- Takes the neutral core of a lamp's cord (0.5 to 1.5 mm²) and leads 1 A to the bulb's screw shell.
- Datum: the socket's axis, and the floor on which this part lies, z = 0. It points outwards along 0°.
- The screw shell's fixing, a 2.5 mm rivet, comes through the floor at 9.7 mm radius, 30° round from the terminal. It can clamp this part too.
- Wire screw: M3.5 x 5, head 7 mm across and 2.1 mm high with its outer edge rounded by about 1.2 mm, pointing at the axis at z = 17.1.
- The housing has a slot 4.4 mm wide for the riser and a recess 8 mm wide round the screw. Head and core must stay inside 15.5 mm radius.
- It must not twist when the screw is tightened.
- Surroundings: phenolic, warm, dry. 500,000 a year.

One strip can be foot, riser and nut. I stamp it from 0.8 mm brass in a progressive die: it conducts well, bends and takes a thread.

The foot lies flat, and an arm 2.8 mm wide runs sideways from it to an eye with a 2.6 mm hole. The rivet that holds the screw shell clamps the eye, so no separate joint is needed. The arm's 2.2 mm² is ample for 1 A.

The riser is 4 mm wide and stands with its outer face at 11.6 mm radius. A 1.5 mm² core of about 1.4 mm and the 2.1 mm head then end at 15.1 mm, measured along the screw. Off to the side the head lies further out: a sharp edge would reach √(15.1² + 3.5²) = 15.5 mm, right at the limit, but the rounded one stays at about 15.3 mm, inside it.

At the top it widens to a pad 7.6 mm square. In the 8 mm recess the pad cannot turn with the screw. Plain sheet would give 1.3 turns of thread at 0.6 mm pitch; a collar drawn inwards makes it 1.7 mm long, or 2.8 turns.

The model, in CadQuery:

```python
"""Neutral terminal."""

from math import cos, radians, sin
import cadquery as cq

PLAY = 0.2
LOWER_H = 12.8
FLOOR = 1.2
RIVET_R = 8.2
FOOT_W = 4
LONG_R = 9.7
LONG_AT = 30
LONG_HOLE = 2.6
WELL_R = 2.6
PLATE_T, PLATE_BEND, PLATE_X, PAD_W, COLLAR_L = 0.8, 0.65, 11.6, 7.6, 0.9
BINDING_Z = 5.5
BINDING_D = 3.5
BINDING_L = 5
NEUTRAL_FOOT = FLOOR - LOWER_H
HEEL, TOE = RIVET_R - FOOT_W / 2, RIVET_R + FOOT_W / 2 - PLAY


def polar(r, angle):
    return r * cos(radians(angle)), r * sin(radians(angle))


def strip(height):
    """A bent strip, centred on y = 0."""
    bend = PLATE_T + PLATE_BEND
    return (
        cq.Workplane("XZ")
        .moveTo(HEEL, 0)
        .lineTo(PLATE_X - bend, 0)
        .tangentArcPoint((bend, bend))
        .lineTo(PLATE_X, height)
        .lineTo(PLATE_X - PLATE_T, height)
        .lineTo(PLATE_X - PLATE_T, bend)
        .tangentArcPoint((-PLATE_BEND, -PLATE_BEND))
        .lineTo(HEEL, PLATE_T)
        .close()
        .extrude(FOOT_W / 2, both=True)
    )


def terminal(foot_z):
    eye = BINDING_Z - foot_z
    face = cq.Workplane("YZ", origin=(PLATE_X, 0, eye))
    pad = face.rect(PAD_W, PAD_W).extrude(-PLATE_T).edges("|X").fillet(0.8)
    collar = face.circle((BINDING_D + PLATE_T) / 2).extrude(-(PLATE_T + COLLAR_L))
    hole = face.circle(BINDING_D / 2).extrude(-BINDING_L)
    return strip(eye).union(pad).union(collar).cut(hole)


def neutral_arm():
    """It runs sideways from the neutral's foot to a rivet of the screw shell."""
    x, y = polar(LONG_R, LONG_AT)
    return (
        cq.Workplane("XY")
        .moveTo(HEEL + 0.5, 0)
        .rect(TOE - HEEL - 1, y, centered=False)
        .extrude(PLATE_T)
        .union(cq.Workplane("XY").moveTo(x, y).circle(WELL_R - 2 * PLAY).extrude(PLATE_T))
    )


rivet_hole = cq.Workplane("XY").moveTo(*polar(LONG_R, LONG_AT)).circle(LONG_HOLE / 2).extrude(PLATE_T)

result = terminal(NEUTRAL_FOOT).union(neutral_arm()).cut(rivet_hole)
```
